Two lamps behind a pair of port cages have to show at the panel above the cages. One part should serve both.

Measure x from the middle between the ports, y from the panel front and z from the board top. The lamps are at x = ±9.6, y = 61, and need 1.2 mm of clear height. The panel holes are 2.4 mm wide at x = ±9.6, z = 14.1.

The cages fill the space up to z = 9.3 and back to y = 57.2. Finned sinks ride on them: over each lamp's line there is a gap 5.4 mm wide between fins, open above z = 11.6. The board is 2.4 mm thick and may be drilled between the lamps; 1 mm is free below it. Quantity 10,000 a year, and there is no room for a screwdriver.

The light has to climb behind the cages and then run forward through the fin gaps. I use two polycarbonate rods, 2.2 mm thick. Each starts over its lamp, the middle of its end 1.2 mm above the board, rises to z = 14.1, turns with a 5 mm radius and runs straight to the panel, where it ends flush in its hole with 0.1 mm of play all round. In the fin gap it has 1.6 mm on each side.

The lamps' clear height is just missed. Each rod leans 1 mm forward as it climbs and its end is square to it, so the end's front edge hangs 0.085 mm low, 1.115 mm above the board instead of 1.2 mm. The rods must start 0.1 mm higher, at 1.3 mm; the edge is then at 1.21 mm.

A bar 3.4 mm wide and 1.5 mm thick joins the rods behind the cages. It stands on a short foot, 1.5 mm above the board, midway between the lamps.

A screw can't be reached there, so a 2 mm peg goes through the board and its end is heat-staked into a head 3.4 mm wide and 0.6 mm high. The panel holes keep the rods from turning about the peg.

The whole part is one clear moulding from a polished tool.

The part in FreeCAD (millimetres):

```python
"""Port light pipe, in the whole module's axes.

The middle between the ports is at x = 137.1, the panel front at y = 0 and the board top at z = 6.4.
"""

import math

import FreeCAD as App
import Part
from FreeCAD import Vector

BOARD_T = 2.4
BOARD_Z = 4
TOP = BOARD_Z + BOARD_T
PEG_D = 2
QSFP_XS = [127.5, 146.7]
LAMP_D = 2.4
PORT_LAMP_Z = 20.5
LED_ROOM = 1.2
LINK_Z = 1.5
PORT_LED_Y = 61
PORT_BAR = 3.4
STAKED_PEG = [(0, 0), (PEG_D / 2, 0), (PEG_D / 2, -BOARD_T), (1.7, -BOARD_T), (1.4, -BOARD_T - 0.6), (0, -BOARD_T - 0.6)]
QSFP_MID = sum(QSFP_XS) / 2
PORT_PEG = (QSFP_MID, PORT_LED_Y + 1.4)


def rod(points, radius, d):
    start, corner, end = [Vector(*p) for p in points]
    back = (start - corner).normalize()
    ahead = (end - corner).normalize()
    half = back.getAngle(ahead) / 2
    setback = radius / math.tan(half)
    bend_start = corner + back * setback
    bend_end = corner + ahead * setback
    bend_mid = corner + (back + ahead).normalize() * (radius / math.sin(half) - radius)
    path = Part.Wire([
        Part.LineSegment(start, bend_start).toShape(),
        Part.Arc(bend_start, bend_mid, bend_end).toShape(),
        Part.LineSegment(bend_end, end).toShape(),
    ])
    profile = Part.Wire([Part.Circle(start, corner - start, d / 2).toShape()])
    return path.makePipeShell([profile], True, False)


port_path = [(0, PORT_LED_Y, TOP + LED_ROOM), (0, PORT_LED_Y - 1, PORT_LAMP_Z), (0, 0, PORT_LAMP_Z)]
port_rod = rod(port_path, 5, LAMP_D - 0.2)

peg_profile = [(0, LINK_Z), (1.6, LINK_Z), (1.5, 0)] + STAKED_PEG[1:]
peg_wire = Part.makePolygon([Vector(r, 0, z) for r, z in peg_profile + peg_profile[:1]])
peg = Part.Face(peg_wire).revolve(Vector(0, 0, 0), Vector(0, 0, 1), 360)
peg = peg.translated(Vector(*PORT_PEG, TOP))

bar = Part.makeBox(
    QSFP_XS[1] - QSFP_XS[0],
    PORT_BAR,
    1.5,
    Vector(QSFP_XS[0], PORT_PEG[1] - PORT_BAR / 2, TOP + LINK_Z),
)
rods = [port_rod.translated(Vector(x, 0, 0)) for x in QSFP_XS]
pipe = bar.multiFuse([peg] + rods).removeSplitter()

result = pipe
Part.show(result)
```
